An aluminium bicycle rim is rolled from a hollow extrusion into a hoop, and its two ends meet in a butt joint. A part inside the hollow must join them.

Hollow, as radius from the wheel's centre and half-width, in mm:
283.5 / 4.2; 290 / 7.5; 298 / 9.5; 304 / 10.1; 309.7 / 10.1; 309.7 / 7.5; 307.2 / 4.5.

Requirements:
- Keep the ends in line, as the brake pads rub across the joint.
- The spokes press the joint shut, so the part need not carry their load.
- Spoke holes, 8 mm wide at the tyre side, are centred 5.2 degrees to each side of the joint there, and lean away to 5.6 degrees at the nipples. Keep clear of them.
- The hoop can be sprung open to insert the part.
- It must not rattle or corrode against the rim.
- Two wheels per bicycle, so 40,000 a year.

Only alignment is asked for, so the sleeve must fit the hollow closely but need not be heavy. I extrude it in 6061, the usual rim alloy, so the two don't corrode each other. The bar is rolled to the rim's curve and cut to length.

Its outside follows the hollow with 0.1 mm of clearance all round. That lets it slide in and leaves a thin film for adhesive, which holds it and stops any rattle. Welding the joint would leave a bead to grind off the braking faces.

The sleeve is itself hollow, with a 1.5 mm wall, to save mass at the rim.

It spans 7.5 degrees, about 39 mm, so each end of the hoop gets nearly 20 mm of guidance. Its ends stop at 3.75 degrees from the joint, short of the spoke holes, whose edges come no nearer than 4.4. Tumbling takes off the burrs that would scrape the adhesive away.

The model, in CadQuery:

```python
"""Rim sleeve. It is bonded into both ends of the hoop, which is sprung open for it, and keeps them in line."""

import cadquery as cq

SLIP = 0.1
BEAD_R = 311
RIM_R = 317
RIM_WIDTH = 23
RIM_DEPTH = 37
RIM_SLEEVE = 7.5
RIM_SLEEVE_WALL = 1.5


def rim_cavity():
    """Corners of the cavity in the rim's section, (radius, across)."""
    half, tip = RIM_WIDTH / 2, RIM_R - RIM_DEPTH
    side = [(tip + 3.5, 4.2), (tip + 10, 7.5), (tip + 18, 9.5), (BEAD_R - 7, half - 1.4), (BEAD_R - 1.3, half - 1.4), (BEAD_R - 1.3, 7.5), (BEAD_R - 3.8, 4.5)]
    return side + [(r, -z) for r, z in reversed(side)]


def cavity_sector(inset):
    """A sector of the hoop's cavity, with its section drawn in by inset."""
    return (
        cq.Workplane(cq.Plane(origin=(0, 0, 0), xDir=(-1, 0, 0), normal=(0, 1, 0)))
        .polyline(rim_cavity())
        .close()
        .offset2D(-inset, "intersection")
        .revolve(angle, (0, 0, 0), (0, 1, 0))
    )


start = -RIM_SLEEVE / 2
angle = RIM_SLEEVE

result = (
    cavity_sector(SLIP)
    .cut(cavity_sector(SLIP + RIM_SLEEVE_WALL))
    .rotate((0, 0, 0), (0, 0, 1), start)
)
```
